- Gives a display turntable its coloured top and takes the scratches, so that the yellow disc under it stays clean.
- Lies loose on that disc, which is flat and 165 mm across, and should hide all of it.
- A 6 mm steel dowel stands up through the middle.
- Three 2 mm screws pass down through it at radius 47 mm, 120 degrees apart. They hold the ring foot of a radar toy, 2.2 mm thick, and reach 5.8 mm below that ring, into holes 6.3 mm deep in the turntable.
- The foot clamps it; it carries no other load and turns at 2.5 rpm.
- Classroom desks, wiped with a damp cloth.
- 200 a year, changed by hand with a screwdriver.

Whatever thickness this disc has is lost from the screws' grip, so it should be thin: 0.5 mm leaves 5.3 mm of thread in the turntable.

A print that wide and thin would curl and show its lines. Coloured PET sheet comes flat and smooth, stands wiping, and a laser cuts outline and holes in one pass without a tool, which suits 200 a year.

The outline is 165 mm, the same as the disc below. The dowel already centres the foot, so the disc needs only easy holes: 6.4 mm over the dowel, and 2.4 mm for the three screws. It drops on by hand and can be turned over or replaced when scratched.

CAD program (build123d, mm):

```python
"""Cover disc."""

from build123d import *

SLIDE = 0.2
SMALL_CLEAR = 2.4
PLATTER_D = 165
COVER_T = 0.5
DOWEL_D = 6
RING_OD = 100
RING_ID = 88
SPOKES = 3
FOOT_SCREW_R, FOOT_SCREW_ANGLE = (RING_OD + RING_ID) / 4, 180 / SPOKES

with BuildPart() as cover:
    with BuildSketch():
        Circle(PLATTER_D / 2)
        Circle(DOWEL_D / 2 + SLIDE, mode=Mode.SUBTRACT)
        with PolarLocations(FOOT_SCREW_R, SPOKES, FOOT_SCREW_ANGLE):
            Circle(SMALL_CLEAR / 2, mode=Mode.SUBTRACT)
    extrude(amount=COVER_T)

result = cover.part
```
